HO freight cars on 16.5 mm two-rail track need 160,000 of these a year, 36 in wheels to scale (10.5 mm) that carry 0.17 N each, steer themselves along the rail and do not gather dirt. The standard asks for a width of 2.79 ± 0.05 mm and a flange at most 0.71 mm deep and 0.76 mm thick. Each wheel is pushed from its back onto a plastic bush, which insulates it from the axle: a sleeve 3.12 mm in diameter with a 3.6 mm collar to seat on and, 2.1 mm further along, a bead of 3.2 mm that should keep the wheel on.

Metal treads stay cleaner than plastic ones, and free-cutting brass suits the lathe at this number. Nickel plating follows.

The tread tapers by 2°, so a wheelset that drifts sideways rolls back to the middle, and a 0.25 mm fillet leads into the flange. The flange is 0.65 mm deep and 0.72 mm thick with a round tip. Plating brings the thickness to about 0.728 mm, 0.032 mm under the limit, which covers the 0.02 mm or so that a lathe needs for turning scatter. A 0.75 mm flange would be about 0.758 mm when plated and leave only 0.002 mm, and gauging alone would only sort out the many that are too thick. Flanges are still gauged.

The 3.10 mm bore is 0.02 mm tight on the sleeve, with a 0.1 mm chamfer at the back to start it. A dish 0.8 mm deep in the front thins the hub to 1.99 mm, so the bead comes out just beyond it and holds the wheel against the collar.

Tread, dish and bore are cut in one chucking, so the tread runs true to the bore.

The part in OpenSCAD (millimetres):

```openscad
// Wheel. Along z from its back.

$fn = 96;

WHEEL_W = 2.79;
TREAD_D = 10.5;
TREAD_TAPER = 2;
// before plating, which thickens the flange by about 0.008
FLANGE_H = 0.65;
FLANGE_T = 0.72;
ROOT_R = 0.25;
DISH_D = 9;
DISH_FLOOR_D = 7.4;
DISH_DEPTH = 0.8;
BUSH_D = 3.1;
BORE_CHAMFER = 0.1;
AXLE_Z = TREAD_D / 2 + FLANGE_H;

r = TREAD_D / 2;
tip = FLANGE_T / 2;
front = r - (WHEEL_W - FLANGE_T) * tan(TREAD_TAPER);
// centre of the root fillet, tangent to the flange and the tapered tread
root_x = r + ROOT_R * (1 - sin(TREAD_TAPER)) / cos(TREAD_TAPER);

function arc(centre, radius, from, to, steps) = [
    for (i = [0 : steps])
        let (a = from + (to - from) * i / steps)
        centre + radius * [cos(a), sin(a)]
];

module wheel() {
    rotate_extrude()
        polygon(concat(
            arc([root_x, FLANGE_T + ROOT_R], ROOT_R, 270, 180 + TREAD_TAPER, 24),
            [
                [front, WHEEL_W],
                [DISH_D / 2, WHEEL_W],
                [DISH_FLOOR_D / 2, WHEEL_W - DISH_DEPTH],
                [BUSH_D / 2, WHEEL_W - DISH_DEPTH],
                [BUSH_D / 2, BORE_CHAMFER],
                [BUSH_D / 2 + BORE_CHAMFER, 0]
            ],
            arc([AXLE_Z - tip, tip], tip, -90, 90, 48)
        ));
}

wheel();
```
